This part joins a removable tubular guard to the nose of a bone-cutting handpiece. Distances run forward from the front face of the grip's nose ring.

- Nose ring: aluminium, bore 11 H7, 7 mm long.
- Guard: 9.97 mm outside, its rear end at 10 mm. Three 1.5 mm balls at 19.2 mm lock it, and must stay captive when it is off.
- Locking collar: slides outside on a 12.4 mm bore. At 20.5 mm this opens forward to 13.5 mm, in a cone at 30° to the axis. A spring pushes the collar forward, and this part must stop it.
- Support tube: 8.2 mm press seat, its rear end at 1 mm.
- Drill attachment: slides through at 5.95 mm. Its 7.6 mm step comes as far forward as 4 mm behind the face, with a taper 2 mm long ahead of it.

The guard may be pushed sideways with 50 N, 104 mm ahead of the face. Steam sterilised; 400 a year.

Every neighbour is coaxial, so the part is turned from 303 bar, with the guard's and the tube's seats on one axis.

The guard enters a 10.05 mm bore and stops on a shoulder. Behind it the tube presses into 8.2 H6 against a 6.6 mm throat. The bore then opens to 8 mm for the attachment's step.

Outside, a 12.3 mm barrel guides the collar. A 13.2 mm rim at the front, with a matching 30° cone, stops it. The three ball seats are milled from outside with round bottoms. They open only about 1.3 mm into the bore, so a 1.5 mm ball reaches the guard but cannot fall through.

The rear spigot is 11 s6 and fills the ring's 7 mm. The side load makes 5.4 N m at its middle, a pressure change of 38 MPa at the ends. The loosest fit grips with less than that, so a cross hole takes a 2 mm pin as well.

CAD program (FreeCAD, mm):

```python
"""Guard mount, drawn from its own front end with z running rearward: the nose ring's front face lies at z = 22.

The places among the constants (RING_X, GUARD_END and so on) run rearward from a point 7 mm ahead of that face.
"""

import math
import FreeCAD as App
import Part
from FreeCAD import Vector

LEAD_IN = 0.3
PIN_SEAT = 1.98
RING_X = 7
RING_END = 14
RING_BORE = 11
GUARD_END = -3
GUARD_BORE = 6.6
GUARD_SEAT = 8.2
MOUNT_X, MOUNT_D, MOUNT_RIM_D, MOUNT_RIM, MOUNT_BORE, MOUNT_REAR_BORE = -15, 12.3, 13.2, 0.8, 10.05, 8
MOUNT_PRESS = 0.03
TUBE_END = 6
BALL_D = 1.5
BALLS = 3
BALL_X = -12.2
BALL_HOLE_D = 1.55
BALL_DROP = 0.02
LOCK_CONE = 30  # the collar's cone wedges neither on the balls nor on the mount's rim, up to a friction of 0.57
COLLAR_BORE = 12.4
MOUNT_PIN_X = (RING_X + RING_END) / 2
BALL_R = (COLLAR_BORE - BALL_D) / 2
BALL_ANGLES = [90 + k * 360 / BALLS for k in range(BALLS)]
BALL_HOLE_DEPTH = (MOUNT_D + BALL_D) / 2 - BALL_R + BALL_DROP
CONE_RUN = 1 / (2 * math.tan(math.radians(LOCK_CONE)))  # length of the cone for each mm of diameter


def from_front(front, *corners):
    """A profile whose corners are given along the handpiece, measured from the piece's own front end."""
    return [(d, x - front, *rest) for d, x, *rest in corners]


GUARD_MOUNT = from_front(
    MOUNT_X, (MOUNT_RIM_D, MOUNT_X, 0.2), (MOUNT_RIM_D, MOUNT_X + MOUNT_RIM), (MOUNT_D, MOUNT_X + MOUNT_RIM + (MOUNT_RIM_D - MOUNT_D) * CONE_RUN),
    (MOUNT_D, RING_X), (RING_BORE + MOUNT_PRESS, RING_X), (RING_BORE + MOUNT_PRESS, RING_END, LEAD_IN),
    (MOUNT_REAR_BORE, RING_END, LEAD_IN), (MOUNT_REAR_BORE, TUBE_END + 3), (GUARD_BORE, TUBE_END + 1), (GUARD_BORE, TUBE_END),
    (GUARD_SEAT, TUBE_END), (GUARD_SEAT, GUARD_END, 0.2), (MOUNT_BORE, GUARD_END), (MOUNT_BORE, MOUNT_X, 0.4))


def chamfered(profile):
    """The profile as points in the XZ plane, with its chamfers drawn out."""
    corners = [Vector(d / 2, 0, z) for d, z, *_ in profile]
    points = []
    for k, corner in enumerate(corners):
        neighbours = (corners[k - 1], corners[(k + 1) % len(corners)])
        points += [corner + (other - corner).normalize() * profile[k][2] for other in neighbours] if len(profile[k]) > 2 else [corner]
    return points


def half_section(profile):
    points = chamfered(profile)
    return Part.Face(Part.makePolygon(points + [points[0]]))


def radial(angle, z, radius):
    """A placement on a round piece's side, its z axis facing outward."""
    outward = Vector(math.cos(math.radians(angle)), math.sin(math.radians(angle)), 0)
    return App.Placement(outward * radius + Vector(0, 0, z), App.Rotation(Vector(0, 0, 1), outward))


def ball_seat():
    seat = Part.makeCylinder(BALL_HOLE_D / 2, BALL_HOLE_DEPTH, Vector(0, 0, -BALL_HOLE_DEPTH))
    bottom = [e for e in seat.Edges if e.BoundBox.ZMax < -BALL_HOLE_DEPTH / 2]
    return seat.makeFillet(BALL_D / 2, bottom)


mount = half_section(GUARD_MOUNT).revolve(Vector(0, 0, 0), Vector(0, 0, 1), 360)
for angle in BALL_ANGLES:
    mount = mount.cut(ball_seat().transformed(radial(angle, BALL_X - MOUNT_X, MOUNT_D / 2).toMatrix()))
pin_hole = Part.makeCylinder(PIN_SEAT / 2, 3, Vector(0, 0, -3))
mount = mount.cut(pin_hole.transformed(radial(180, MOUNT_PIN_X - MOUNT_X, MOUNT_D / 2).toMatrix()))

result = mount
Part.show(result)
```
